A spraying drone lifts on two-bladed folding propellers. This is the blade for the rotors that turn anticlockwise, seen from above.

1. Each blade gives 160 N of lift at 1,500 rpm, and 288 N at 2,000 rpm with about 20 N m of torque.
2. It turns freely on an 11.96 mm pin, parallel to the rotor's axis and 48 mm from it.
3. The hub's plates are 18 mm apart. A 1 mm washer, 40 mm across, lies against each.
4. A block between the plates has its face 23 mm inboard of the pin. The blade must swing 92° to either side and stop on it.
5. The tip must stay within 800 mm of the rotor's axis, because other parts of the aircraft begin there.
6. Sun, rain, chemicals, and knocks in transport.
7. 80,000 a year, at a price that lets a contractor treat it as a spare.

At this volume and price the blade has to be moulded, so I use PA6-GF30, which also takes knocks. The tip is at 787.5 mm. The chord is 111 mm at its widest and 50 at the tip, and the pitch falls from 18° to 8°.

I estimate the blade at 0.36 kg with its centre 0.37 m from the rotor's axis. At 2,000 rpm it pulls with 0.36 × 0.37 × 209² = 5.8 kN, about 26 MPa on the 220 mm² or so that the grooves leave in the neck. The blade rises 3° toward the tip, so this pull offsets more than half of the bending from lift. The rest of the bending, and fatigue, remain to be tested.

The room between the washers is 18 − 2 × 1 = 16 mm. A root of 16 mm would have no play there, and nylon swells as it takes up water, so the blade could bind. The root is therefore 15.8 mm thick, which leaves 0.2 mm of play; swelling by 1% would take up 0.16 mm of it. Solid nylon that thick would sink and warp, so the root is cored from both faces, leaving a 20 mm hub round the pin, ribs and a rim. Three grooves thin the neck. The root's rounded end clears the block, and its flank stops on it. The mould parts along the camber line.

CAD program (build123d, mm):

```python
"""Blade CCW. The origin is on the pin's axis, halfway up the root; x runs out to the tip, y toward the leading edge, z up. The rotor's axis is at x = -48."""

import math
from functools import cache
from build123d import *

DRAFT = 1.5                                   # degrees, where a call gives no draft of its own; here all do
SIDES = (1, -1)                               # upper, lower
PIN_D = 12
PROP_R = 787.5
BLADE_PIVOT = 48
ROOT_R = 22
ROOT_T = 15.8                                 # the room between the washers is 16; the rest is play, for nylon swells
CONING = 3
BLADE_ROWS = [(43.5, -19, 19, 0, 13), (48, -20, 20, 0, 13), (85, -34, 27, 12, 10), (125, -66, 35, 18, 6.5), (200, -68, 38, 18, 6.2),
              (350, -59, 36, 14, 6), (500, -49, 32, 11, 5.5), (650, -38, 27, 9, 4.5), (PROP_R - BLADE_PIVOT, -30, 20, 8, 3)]
Z = Vector(0, 0, 1)
CUT = Mode.SUBTRACT


def tan(degrees):
    return math.tan(math.radians(degrees))


def bends(corners, radii, closed=False):
    """For each corner of a line: where its radius begins, its middle, and where it ends."""
    out = []
    for k, (b, r) in enumerate(zip(corners, radii)):
        if not r or not closed and k in (0, len(corners) - 1):
            out.append((b, None, b))
            continue
        u, v = (corners[k - 1] - b).normalized(), (corners[(k + 1) % len(corners)] - b).normalized()
        half = math.radians(u.get_angle(v)) / 2
        out.append((b + u * (r / math.tan(half)), b + (u + v).normalized() * (r / math.sin(half) - r), b + v * (r / math.tan(half))))
    return out


def rounded_line(corners, radii, closed=False):
    turns, edges = bends(corners, radii, closed), []
    for k, (a, m, b) in enumerate(turns):
        if m is not None:
            edges.append(Edge.make_three_point_arc(a, m, b))
        if closed or k < len(turns) - 1:
            edges.append(Edge.make_line(b, turns[(k + 1) % len(turns)][0]))
    return Wire(edges)


def outline(corners, z=0, inset=0):
    """A closed outline through corners (x, y) or (x, y, radius), moved inward by inset."""
    pts = [Vector(c[0], c[1], z) for c in corners]
    sense = math.copysign(1, sum(a.cross(b).Z for a, b in zip(pts, pts[1:] + pts[:1])))
    moved, radii = [], []
    for k, (b, c) in enumerate(zip(pts, corners)):
        u, v = (b - pts[k - 1]).normalized(), (pts[(k + 1) % len(pts)] - b).normalized()
        m, n = Z.cross(u) * sense, Z.cross(v) * sense
        moved.append(b + (m + n) * (inset / (1 + m.dot(n))))
        radii.append(max(c[2] - inset * math.copysign(1, u.cross(v).Z * sense), 0.3) if len(c) > 2 and c[2] else 0)
    return rounded_line(moved, radii, True)


def oblong(x0, x1, y0, y1, r=0):
    return [(x0, y0, r), (x1, y0, r), (x1, y1, r), (x0, y1, r)]


def pad(corners, z0, z1, draft=DRAFT, at=Plane.XY, inset=0):
    """An extrusion from z0 to z1 that narrows by its draft."""
    if not draft:
        return Solid.extrude(at * Face(outline(corners, z0, inset)), at.z_dir * (z1 - z0))
    return Solid.make_loft([at * outline(corners, z0, inset), at * outline(corners, z1, inset + abs(z1 - z0) * tan(draft))], True)


def parted(corners, half, draft=DRAFT, at=Plane.XY):
    """An extrusion to both sides of a parting line, drafted both ways."""
    return Solid.make_loft([at * outline(corners, z, abs(z) * tan(draft)) for z in (-half, 0, half)], True)


def rod(a, b, d, draft=0):
    a, b = Vector(a), Vector(b)
    length, plane = (b - a).length, Plane(a, z_dir=b - a)
    return Solid.make_cone(d / 2, d / 2 - length * tan(draft), length, plane) if draft else Solid.make_cylinder(d / 2, length, plane)


def post(x, y, z0, z1, d, draft=0):
    return rod((x, y, z0), (x, y, z1), d, draft)


def mirrored(shape, about=Plane.YZ):
    return shape.mirror(about)


def blade_row(x):
    """Trailing edge, leading edge, pitch and thickness at x, on smooth curves through BLADE_ROWS."""
    rates = [[(v - u) / (b[0] - a[0]) for u, v in zip(a, b)] for a, b in zip(BLADE_ROWS, BLADE_ROWS[1:])]
    slopes = [rates[0], *([2 * p * q / (p + q) if p * q > 0 else 0 for p, q in zip(a, b)] for a, b in zip(rates, rates[1:])), rates[-1]]
    k = max(i for i, row in enumerate(BLADE_ROWS[:-1]) if row[0] <= x)
    h = BLADE_ROWS[k + 1][0] - BLADE_ROWS[k][0]
    t = (x - BLADE_ROWS[k][0]) / h
    return [(1 + 2 * t) * (1 - t) ** 2 * a + t * (1 - t) ** 2 * h * p + t * t * (3 - 2 * t) * b + t * t * (t - 1) * h * q
            for a, b, p, q in zip(BLADE_ROWS[k], BLADE_ROWS[k + 1], slopes[k], slopes[k + 1])][1:]


def blade_point(x, f, face):
    """On the section at x, f of the chord behind the leading edge: face 1 upper, -1 lower, 0 the camber line."""
    trail, lead, pitch, thick = blade_row(x)
    y, land = lead + (trail - lead) * f, 1
    camber = 0.14 * (lead - trail) * f * (1 - f) * min(pitch / 8, 1)
    depth = land + (thick - land) * 2.6 * math.sqrt(f) * (1 - f)
    return Vector(x, y, y * tan(pitch) + camber + max(x - BLADE_ROWS[1][0], 0) * tan(CONING) + face * depth / 2)


BLADE_STATIONS = [BLADE_ROWS[0][0] + (BLADE_ROWS[-1][0] - BLADE_ROWS[0][0]) * (k / 30) ** 1.4 for k in range(31)]


def blade_flutes(turn):
    """Three grooves core out the thick neck from above, and fade out in the blade."""
    def section(x, y, floor):
        trail, lead = blade_row(x)[:2]
        middle, half = y * (1 + (min(x, 110) - 46) / 100), 3.5 * (1 + (min(x, 110) - 46) / 55)
        (y0, z0), (y1, z1) = ((v, blade_point(x, (lead - v) / (lead - trail), -1).Z + floor) for v in (middle - half, middle + half))
        return Wire.make_polygon([(x, turn * v, z) for v, z in ((y0, z0), (y1, z1), (y1 + 0.8, z1 + 15), (y0 - 0.8, z0 + 15))])
    lean = pad(oblong(46.4, 200, -60, 60), -8, 40, -1)
    return [Solid.make_loft([section(x, y, floor) for x, floor in ((44, 3.5), (60, 3.5), (75, 3.8), (90, 4), (110, 4), (130, 5), (150, 8))], True) & lean for y in (-11.5, 0, 11.5)]


@cache
def blade(turn):
    """turn: 1 for a propeller that runs anticlockwise, seen from above."""
    chord, half = (0, 0.03, 0.1, 0.22, 0.4, 0.6, 0.8, 1), ROOT_T / 2
    root = [(-ROOT_R, -ROOT_R, ROOT_R - 1), (46, -ROOT_R, 5), (46, ROOT_R, 5), (-ROOT_R, ROOT_R, ROOT_R - 1)]
    sections = []
    for x in BLADE_STATIONS:
        upper, lower = ([blade_point(x, f, face) for f in chord] for face in SIDES)
        curve = lambda pts: Edge.make_spline(pts, parameters=[math.sqrt(f) for f in chord])
        sections.append(Wire([curve(upper), Edge.make_line(upper[-1], lower[-1]), curve(lower), Edge.make_line(lower[0], upper[0])]))
    with BuildPart() as leaf:
        add(Solid.make_loft(sections))
        add(parted(root, half, 2))
        add(blade_flutes(1), mode=CUT)
        # the root is cored from both sides, round the pivot's hub and between ribs
        for s in SIDES:
            ribs = [post(0, 0, 0, s * ROOT_T, PIN_D + 8, 2), *(pad(oblong(*rib), 0, s * ROOT_T, 2) for rib in ((0, 60, -7.4, -4.1), (0, 60, 4.1, 7.4), (-30, 0, -1.7, 1.7), (-1.7, 1.7, -30, 30)))]
            add(pad(root, s * half, s * 1.7, 2, inset=3.2).cut(*ribs), mode=CUT)
            add(post(0, 0, 0, s * half, PIN_D + 0.15, -0.6), mode=CUT)
    return leaf.part if turn > 0 else mirrored(leaf.part, Plane.XZ)


result = blade(1)
```
